- Holds a centrifugal cooling fan behind a motor, over the encoder's cover, and comes off with the fan for service.
- Zero is the plane of four pads on the motor's rear shield: M6 threads on a 262 mm circle, 90° apart.
- The fan's base, 92 across, sits at 47, fixed by four M4 screws from below on a 58 circle. Its impeller is 225 across. The fan weighs 1.9 kg, runs at 3900 rpm and reacts with under 1 N m. The shaft is horizontal.
- Between them stands the encoder's cover, 152 across at its foot, its top at 37. A cable leaves it sideways, 30° round from one pad.
- An M4 screw for a cable clip goes in 77 from the axis, about 20° round from one pad.
- Moving factory air. 300 a year.

The load is small, and what matters is the clear space underneath. One piece of 3 mm galvanised sheet, laser-cut and folded, does it: a 170 mm disc on four legs 36 wide. It needs no welding and no paint.

The disc's underside is at 44, 7 mm above the encoder's cover. The fan's M4 screw heads take 4 of that and leave 3. A closed drum would block the cable; between the legs it runs straight out.

The legs drop at a radius of 112, well outside the cover. Each foot turns outward to 142 with its hole at 131, which leaves 8 mm of flat between the bend and the M6 screw head, and a driver reaches the screw from behind. The clip's hole is tapped in the disc itself.

The part in FreeCAD (millimetres):

```python
"""Fan carrier. A disc on four bent legs, which lie along x and y; z = 0 is the underside of the feet."""

import math

import FreeCAD as App
import Part
from FreeCAD import Vector

CLEARANCE = {3: 3.4, 4: 4.5, 5: 5.5, 6: 6.6, 8: 9, 10: 11, 12: 13.5}  # ISO 273, medium
PAD_TOP = 576
PAD_PCD = 262
CARRIER_T, CARRIER_D, CARRIER_LEG_W, CARRIER_LEG_R, CARRIER_FOOT_R, CARRIER_BEND_R = 3, 170, 36, 112, 142, 3
FAN_AT = 623
FAN_PCD = 58
CLIP_AT, CLIP_ANGLE, CLIP_SIDE = 76, 105, 14
Z = Vector(0, 0, 1)


def circle_of(pcd, count, start=0):
    angles = [math.radians(start + 360 * k / count) for k in range(count)]
    return [Vector(pcd / 2 * math.cos(a), pcd / 2 * math.sin(a), 0) for a in angles]


CARRIER_H = FAN_AT - PAD_TOP
FAN_SCREWS = circle_of(FAN_PCD, 4)
CLIP_HOLE = App.Rotation(Z, CLIP_ANGLE - 45).multVec(Vector(CLIP_AT, CLIP_SIDE, 0))

t, r, h = CARRIER_T, CARRIER_LEG_R, CARRIER_H


def drill(place, radius):
    return Part.makeCylinder(radius, h + 2, place - Z)


def bend(shape, corners, radius):
    middles = [Vector(x, 0, z) for x, z in corners]
    edges = [e for e in shape.Edges if any(e.CenterOfMass.distanceToPoint(m) < 0.001 for m in middles)]
    return shape.makeFillet(radius, edges)


side = [(0, h - t), (r, h - t), (r, 0), (CARRIER_FOOT_R, 0), (CARRIER_FOOT_R, t), (r + t, t), (r + t, h), (0, h)]
profile = Part.makePolygon([Vector(x, -CARRIER_LEG_W / 2, z) for x, z in side + side[:1]])
leg = Part.Face(profile).extrude(Vector(0, CARRIER_LEG_W, 0))
leg = bend(leg, [(r, h - t), (r + t, t)], CARRIER_BEND_R)
leg = bend(leg, [(r + t, h), (r, 0)], CARRIER_BEND_R + t)
leg = leg.cut(drill(Vector(PAD_PCD / 2, 0, 0), CLEARANCE[6] / 2))

carrier = Part.makeCylinder(CARRIER_D / 2, t, Vector(0, 0, h - t))
carrier = carrier.multiFuse([leg.rotated(Vector(0, 0, 0), Z, 90 * k) for k in range(4)]).removeSplitter()
holes = [drill(p, CLEARANCE[4] / 2) for p in FAN_SCREWS]
holes.append(drill(CLIP_HOLE, 2))
carrier = carrier.cut(holes)

result = carrier
Part.show(result)
```
